- Covers one end of a motor's stator core and guides eight coils while they are wound. Heights are from the core's end face.
- Core: eight poles 8 mm wide, with coil space from 24.5 to 34 mm from the axis. Slot mouths 5.1 mm wide between them must stay open for the winding needle.
- Film liners, 0.25 mm thick, line the slots and stand 0.8 mm out of them.
- Each coil: 25 turns in four layers, wire 1.25 mm over the enamel, laid at 1.28 mm. Its start must get out from under the other layers.
- Surrounding bell: 77.4 mm bore, four bosses on a 77 mm circle in line with poles, 6.9 mm thick near the core and 7.4 mm thick 7 mm above it, ribs 8.8 mm above the core.
- Winding at up to 115 °C.
- 10,000 a year, two per motor.

The cap must insulate and stay stiff at 115 °C under wire tension, so it is moulded in glass-filled PA6. The mould parts at the face that lies on the core, and the walls have 0.5° draft.

Rebates 0.85 mm deep fit over the liners' 0.8 mm cuffs and locate the cap without fasteners. The coils then tie it down.

Over each pole a saddle 2.3 mm high, with 1 mm rounded edges, carries the wire round the turn. Two guide walls, about 1 mm thick and straight across each pole, keep the layers in place. They are 7 mm high: the fourth layer's centre lies at 2.3 + 0.625 + 3 × 1.28 = 6.8 mm, and the ribs stay 1.8 mm away.

A 1.8 mm notch in the outer wall lets the coil's start out. The 76.4 mm disc has 0.5 mm of room all round, and 7.2 mm scallops clear the bosses.

The model, in build123d:

```python
"""Slot insulator. z = 0 lies on the core's end."""

import math
from build123d import *

TIE_CIRCLE = 77
TIE_COUNT, TIE_ANGLE = 4, 45
DRAFT = 3
STATOR_BORE = 44
POLES = 8
POLE_W = 8
POLE_STEP = 360 / POLES
SHOE_BACK = 24.5  # from the axis
YOKE_FACE = 34  # from the axis
SLOT_MOUTH = 5.1
SLOT_CORNER = 0.5
LINER_T = 0.25
LINER_PLAY = 0.02
LINER_INSET = LINER_PLAY + LINER_T  # from the iron to the wire
LINER_CUFF = 0.8  # past each end of the core
REBATE = LINER_CUFF + 0.05
CAP_D, CAP_T, CAP_SCALLOP = 76.4, 1.8, 7.2  # scalloped round the tie screws' bosses
CAP_DRAFT = 0.5
SADDLE_T, SADDLE_R = 2.3, 1
GUIDE_INSIDE, GUIDE_OUTSIDE = 23.7, 34.7  # from the axis
GUIDE_H, GUIDE_CORNER = 7, 8
START_NOTCH_W = 1.8  # lets the coil's start out under the other layers
WIRE_D = 1.25
COIL_Y = POLE_W / 2 + LINER_INSET + WIRE_D / 2
UP = (Align.CENTER, Align.CENTER, Align.MIN)


def lean(height, angle=DRAFT):
    """How far a drafted wall moves over its height."""
    return height * math.tan(math.radians(angle))


def polar(radius, angle):
    return radius * math.cos(math.radians(angle)), radius * math.sin(math.radians(angle))


def outline(corners, plane=Plane.XY):
    """A closed outline through (u, v) or (u, v, corner radius)."""
    with BuildSketch() as sketch:
        with BuildLine():
            Polyline(*[corner[:2] for corner in corners], close=True)
        make_face()
        for u, v, radius in (corner for corner in corners if len(corner) == 3):
            fillet(sketch.vertices().sort_by_distance((u, v, 0))[0], radius)
    return plane * sketch.sketch


def tie_places(z=0):
    return Locations(*[(*polar(TIE_CIRCLE / 2, TIE_ANGLE + k * 360 / TIE_COUNT), z) for k in range(TIE_COUNT)])


def mirrored_slot(corners):
    """Completes the half of a slot that lies next to pole 0 with the half next to pole 1."""
    cos, sin = polar(1, POLE_STEP)
    return corners + [(x * cos + y * sin, x * sin - y * cos, *rest) for x, y, *rest in reversed(corners)]


def slot_corners(inset=0.0, radius=SLOT_CORNER):
    """A winding slot between poles 0 and 1, with its walls moved in by inset."""
    shoe, yoke, side, middle = SHOE_BACK + inset, YOKE_FACE - inset, POLE_W / 2 + inset, math.tan(math.radians(POLE_STEP / 2))
    corners = mirrored_slot([(shoe, shoe * middle), (shoe, side, radius), (yoke, side, radius), (yoke, yoke * middle, radius)])
    return corners[:4] + corners[5:-1]


def mouth_corners(width):
    """The opening from a slot to the bore."""
    cos, sin = polar(1, POLE_STEP / 2)
    return [(r * cos - w * sin, r * sin + w * cos) for r, w in
            ((STATOR_BORE / 2 - 2, -width / 2), (SHOE_BACK + 4, -width / 2), (SHOE_BACK + 4, width / 2), (STATOR_BORE / 2 - 2, width / 2))]


def octagon(apothem, z, corner=0):
    with BuildSketch(Plane.XY.offset(z)) as sketch:
        RegularPolygon(apothem, POLES, major_radius=False, rotation=POLE_STEP / 2)
        if corner:
            fillet(sketch.vertices(), corner)
    return sketch.sketch


def winding_room():
    """What the wire fills: a ring between the guide walls, less the saddles over the poles."""
    levels = [(z, lean(z - REBATE, CAP_DRAFT) - LINER_INSET) for z in (REBATE, GUIDE_H)]
    with BuildPart() as room:
        loft([octagon(YOKE_FACE + wider, z, GUIDE_CORNER - 1) for z, wider in levels], ruled=True)
        loft([octagon(SHOE_BACK - wider, z) for z, wider in levels], ruled=True, mode=Mode.SUBTRACT)
        side = POLE_W / 2 + LINER_INSET
        saddle = outline([(-side, 0), (side, 0), (side, SADDLE_T, SADDLE_R), (-side, SADDLE_T, SADDLE_R)], Plane.YZ)
        for pole in range(POLES // 2):
            extrude(saddle.rotate(Axis.Z, pole * POLE_STEP), amount=YOKE_FACE, both=True, mode=Mode.SUBTRACT)
    return room.part


def cuff_rebates():
    """The slots' outlines, sunk into the cap."""
    with BuildPart() as rebates:
        with BuildSketch():
            with PolarLocations(0, POLES):
                add(outline(slot_corners()))
        extrude(amount=REBATE)
    return rebates.part


with BuildPart() as insulator:
    Cylinder(CAP_D / 2, CAP_T, align=UP)
    with tie_places():
        Hole(CAP_SCALLOP / 2)
    loft([octagon(GUIDE_OUTSIDE - lean(z, CAP_DRAFT), z, GUIDE_CORNER) for z in (0, GUIDE_H)], ruled=True)
    loft([octagon(GUIDE_INSIDE + lean(z, CAP_DRAFT), z) for z in (0, GUIDE_H)], ruled=True, mode=Mode.SUBTRACT)
    add(winding_room(), mode=Mode.SUBTRACT)
    add(cuff_rebates(), mode=Mode.SUBTRACT)
    mouth = [outline(mouth_corners(SLOT_MOUTH + 2 * lean(z, CAP_DRAFT)), Plane.XY.offset(z)) for z in (0, GUIDE_H)]
    root, top = START_NOTCH_W / 2, START_NOTCH_W / 2 + lean(GUIDE_H - REBATE, CAP_DRAFT)
    notch = outline([(-COIL_Y - top, GUIDE_H), (-COIL_Y - root, REBATE), (root - COIL_Y, REBATE), (top - COIL_Y, GUIDE_H)], Plane.YZ.offset(GUIDE_OUTSIDE))
    for pole in range(POLES):
        loft([face.rotate(Axis.Z, pole * POLE_STEP) for face in mouth], ruled=True, mode=Mode.SUBTRACT)
        extrude(notch.rotate(Axis.Z, pole * POLE_STEP), amount=WIRE_D, both=True, mode=Mode.SUBTRACT)

result = insulator.part
```
